Each rubber track of our panel-cleaning robot needs a lid that keeps fingers and hoses out. We build 200 robots a year with two tracks each, and one part number for both sides would help.

Measured from the middle of the chassis, x along and y outward:

- Cross tubes carry the lid at both ends, x 267 to 297, with M4 threads at x 282, y 212 and 290.
- A side rail's flange carries the outer edge, y 311 to 330, level with the tubes.
- The bay wall stands up at y 182, and the inner edge has no support there.
- The track's top runs 3 mm below the supports.
- A carrying handle stands on the rail through the lid, with 7.8 mm spigots at x 55 either way, y 323. Its screws pull on the rail.

Sun and spray; the edges get handled. Nobody stands on it.

The lid only has to stay off the track. Even as a strip held only at its two ends, 534 apart, a 2 mm aluminium sheet would sag 1.2 mm under its own weight, and the track runs 3 below. The rail along one edge leaves it stiffer still.

So it is a flat laser-cut blank in 5052-H32, 594 x 146, with no bends. The inner edge stops at y 184, 2 mm short of the bay wall. The hole pattern is the same at both ends, so the piece turned round fits the other side.

The four 4.5 holes take the M4 screws. Two 8.4 holes let the handle's spigots through with 0.3 to spare all round, so the handle clamps the lid but lifts by the rail. The outer corners are notched 32 x 5, and all corners have R1.5 for the hands that lift it off. That rounds the outline only, and alone would leave the laser-cut edges square along both faces, where they can cut a hand. So all of them, the holes' too, are deburred and broken 0.3 all round, top and bottom.

CAD program (CadQuery, mm):

```python
"""Track cover."""

import cadquery as cq

ENDS = (1, -1)  # front, rear
CLEAR = {3: 3.4, 4: 4.5, 5: 5.5, 6: 6.6, 8: 9}
HALF_W = 330
BAY_X = 267
TUBE_W = 30
CROSS_X = BAY_X + TUBE_W / 2
NOSE_X = BAY_X + TUBE_W
RAIL_SCREW_Y = 323
COVER_T, COVER_IN, COVER_NOTCH = 2, 184, 5
COVER_SCREW_Y = (212, 290)
HANDLE_SPAN = 110
HANDLE_SPIGOT_D = 7.8
EDGE_BREAK = 0.3  # on the laser-cut edges, for the hands that lift it off

notches = (
    cq.Workplane("XY")
    .pushPoints([(e * NOSE_X, HALF_W) for e in ENDS])
    .rect(2 * (TUBE_W + 2), 2 * COVER_NOTCH)
    .extrude(COVER_T)
)

cover = (
    cq.Workplane("XY")
    .center(0, (COVER_IN + HALF_W) / 2)
    .rect(2 * NOSE_X, HALF_W - COVER_IN)
    .extrude(COVER_T)
    .cut(notches)
    .edges("|Z")
    .fillet(1.5)
    .faces(">Z")
    .workplane(origin=(0, 0, 0))
    .pushPoints([(e * CROSS_X, y) for e in ENDS for y in COVER_SCREW_Y])
    .hole(CLEAR[4])
    .faces(">Z")
    .workplane(origin=(0, 0, 0))
    .pushPoints([(e * HANDLE_SPAN / 2, RAIL_SCREW_Y) for e in ENDS])
    .hole(HANDLE_SPIGOT_D + 2 * 0.3)
    .faces("|Z")
    .edges()
    .chamfer(EDGE_BREAK)
)

result = cover
```
